- Closes the top of a connector box at the foot of an industrial robot. The box holds two circuit boards and a battery, and the motors' 400 V leads run through it.
- Datum: the middle of the box's opening, which is 222 mm across and 613 mm along.
- The iron rim round the opening is milled flat. It reaches 130 mm from the middle across and 328 mm along, and can be tapped M6.
- A flat rubber gasket, 2 mm thick, lies on the rim and must be squeezed to about 1.6 mm all round.
- Nothing inside touches the lid, and it carries no load but a hand.
- It comes off for a battery change, with ordinary tools.
- Cardboard dust and occasional wiping, 5 to 45 °C.
- Yearly need: 500.

A flat lid is enough here, because the rim is milled and a soft gasket does the sealing (see the end). It is laser-cut from 5 mm aluminium 5052-H32 and painted. It weighs about 2.2 kg, so one hand lifts it off.

The plate measures 258 × 648 mm and covers about 18 mm of rim on every side. Its corners have a radius of 16 mm.

The gasket needs even pressure, so twelve M6 screws go round the edge: five along each long side, 140 mm apart, and one in the middle of each short side. From a corner screw to the short side's middle one is 125 mm straight across, but 156 mm along the gasket, so the stretches round the corners are the longest. The holes are 6.6 mm, and the laser cuts them with the outline. There are no bends or welds.

A solid rubber gasket would not be squeezed all round. Such rubber takes some 0.7 MPa to go from 2 to 1.6 mm, and between screws 140 mm apart that would bow the edge of a 3 mm lid, taken as a strip, by 0.7 × 140⁴ / (32 × 70,000 × 3³) = 4.4 mm, against a squeeze of 0.4 mm. The rest of the plate helps, but not tenfold, so the gasket would lie loose midway. Even 5 mm plate would bow by 0.96 mm. So the gasket's designer is asked for closed-cell sponge rubber, 2 mm thick, that takes at most 0.03 MPa at this squeeze, with an 11.5 mm hole at each screw.

On that gasket the longest stretch, 156 mm round a corner, would still bow by 0.03 × 156⁴ / (32 × 70,000 × 3³) = 0.29 mm in 3 mm plate, so the lid is 5 mm thick. The same strip then bows by 0.03 × 156⁴ / (32 × 70,000 × 5³) = 0.06 mm. A steel washer round each screw, 11 mm across and 1.6 mm thick, lies in the gasket's hole and stops the lid at 1.6 mm. Screws M6 × 14 reach 14 − 5 − 1.6 = 7.4 mm into the iron.

Painted all over, the lid would not be surely earthed: it lies on rubber, with paint under the screw heads, and a loose 400 V lead could make it live. So its underside is masked before painting, 14 mm across, round two opposite corner holes, and the washers there join it to the bare iron rim. A lightning-flash sign goes on top.

The part in build123d (millimetres):

```python
"""Box lid. The middle of the box's opening is at x = -616, y = 0, with x across it and y along it; the lid's underside is at z = 0."""

import math
from build123d import *

def grid(us, vs):
    return [(u, v) for u in us for v in vs]


FINE_PITCH = {14: 1.5, 18: 1.5}
PITCH = {3: 0.5, 4: 0.7, 5: 0.8, 6: 1, 8: 1.25, 10: 1.5, 12: 1.75, 16: 2, 20: 2.5, 24: 3, **FINE_PITCH}
CLEAR = {4: 4.5, 5: 5.5, 6: 6.6, 8: 9, 10: 11, 12: 13.5, 16: 17.5, 20: 21, 24: 26}
# 5 mm plate keeps the soft gasket squeezed between the screws; the underside is bare of paint, 14 across, round two opposite corner holes, for the earth
LID, LID_AT, LID_T = (258, 648), (-616, 0), 5
LID_SCREWS = grid((-736, -496), (-280, -140, 0, 140, 280)) + grid((LID_AT[0],), (-316, 316))
HANGING = (Align.CENTER, Align.CENTER, Align.MAX)
FACING = {"+Z": Rot(0, 0, 0), "-Z": Rot(180, 0, 0), "+Y": Rot(-90, 0, 0), "-Y": Rot(90, 0, 0), "+X": Rot(0, 90, 0), "-X": Rot(0, -90, 0)}


def spot(side, at, level):
    """The place on a face that looks toward side, with its z pointing out of the face."""
    k = "XYZ".index(side[1])
    return Pos(*at[:k], level, *at[k:]) * FACING[side]


def outline(corners):
    """A polygon from (u, v, corner radius)."""
    with BuildSketch(mode=Mode.PRIVATE) as sketch:
        Polygon(*[corner[:2] for corner in corners], align=None)
        for u, v, radius in corners:
            if radius:
                fillet(sketch.vertices().sort_by_distance((u, v, 0))[0], radius)
    return sketch.face()


def oblong(us, vs, radius):
    return outline([(us[0], vs[0], radius), (us[1], vs[0], radius), (us[1], vs[1], radius), (us[0], vs[1], radius)])


def turned(profile):
    """A body of revolution about z from (radius, z) or (radius, z, corner radius)."""
    with BuildPart(mode=Mode.PRIVATE) as body:
        revolve(Plane.XZ * outline([(*point, 0)[:3] for point in profile]), Axis.Z)
    return body.part


def drilled_depth(cut):
    """How deep the full diameter of the drill goes under a blind thread or a reamed hole."""
    return abs(cut.top - cut.floor) + (2 * PITCH[cut.d] if cut.kind == "tap" else 1)


def drill_size(cut):
    return {"drill": cut.d, "sink": cut.d, "ream": cut.d - 0.3}.get(cut.kind) or round(cut.d - PITCH[cut.d] + 0.001, 1)


def cut_profile(cut):
    """What a round feature takes away, as (radius, z) under its top."""
    r, depth = cut.d / 2, abs(cut.top - cut.floor)
    if cut.kind == "spigot":
        return [(cut.core / 2, -depth), (r, -depth), (r, 0), (cut.core / 2 - cut.lead, 0), (cut.core / 2, -cut.lead)]
    floor = [(0, -depth - r * math.tan(math.radians(31)) * (cut.kind == "sink"))]
    if cut.kind in ("tap", "ream"):
        core, deep = drill_size(cut) / 2, drilled_depth(cut)
        floor = [(0, -deep - core * math.tan(math.radians(20))), (core, -deep), (core, -depth)]
    mouth = [(r, -cut.lead), (r + cut.lead, 0)] if cut.lead else [(r, 0)]
    return [*floor, (r, -depth), *mouth, (0, 0)]


def machine(cuts):
    """Takes the listed features out of the piece that is being built."""
    for cut in cuts:
        if cut.kind == "flat":
            a, b = spot(cut.side, cut.at[0], min(cut.top, cut.floor)).position, spot(cut.side, cut.at[1], max(cut.top, cut.floor)).position
            add(Solid.make_box(*(b - a), Plane(a)), mode=Mode.SUBTRACT)
            if cut.d:
                with Locations(*[spot(cut.side, (cut.at[0][0] + cut.d / 2, v), cut.top) for _, v in cut.at]):
                    Cylinder(cut.d / 2, abs(cut.top - cut.floor), align=HANGING, mode=Mode.SUBTRACT)
        elif cut.kind == "slot":
            a, b = [spot(cut.side, at, cut.top).position for at in cut.at]
            with BuildSketch(Plane((a + b) / 2, x_dir=b - a, z_dir=FACING[cut.side].z_axis.direction), mode=Mode.PRIVATE) as mouth:
                SlotCenterToCenter((b - a).length, cut.d)
            extrude(mouth.sketch, -abs(cut.top - cut.floor), mode=Mode.SUBTRACT)
        else:
            tool = turned(cut_profile(cut))
            with Locations(*[cut.slant * spot(cut.side, at, cut.top) for at in cut.at]):
                add(tool, mode=Mode.SUBTRACT)


def centred(size, radius, at=(0, 0)):
    return oblong((at[0] - size[0] / 2, at[0] + size[0] / 2), (at[1] - size[1] / 2, at[1] + size[1] / 2), radius)


face = centred(LID, 16, LID_AT)
thickness = LID_T
holes = [(LID_SCREWS, CLEAR[6])]
windows = ()
cuts = ()
plane = Plane.XY

with BuildPart() as piece:
    with BuildSketch(plane):
        add(face)
        for places, d in holes:
            with Locations(*places):
                Circle(d / 2, mode=Mode.SUBTRACT)
        for window in windows:
            add(window, mode=Mode.SUBTRACT)
    extrude(amount=thickness)
    machine(cuts)

result = piece.part
```
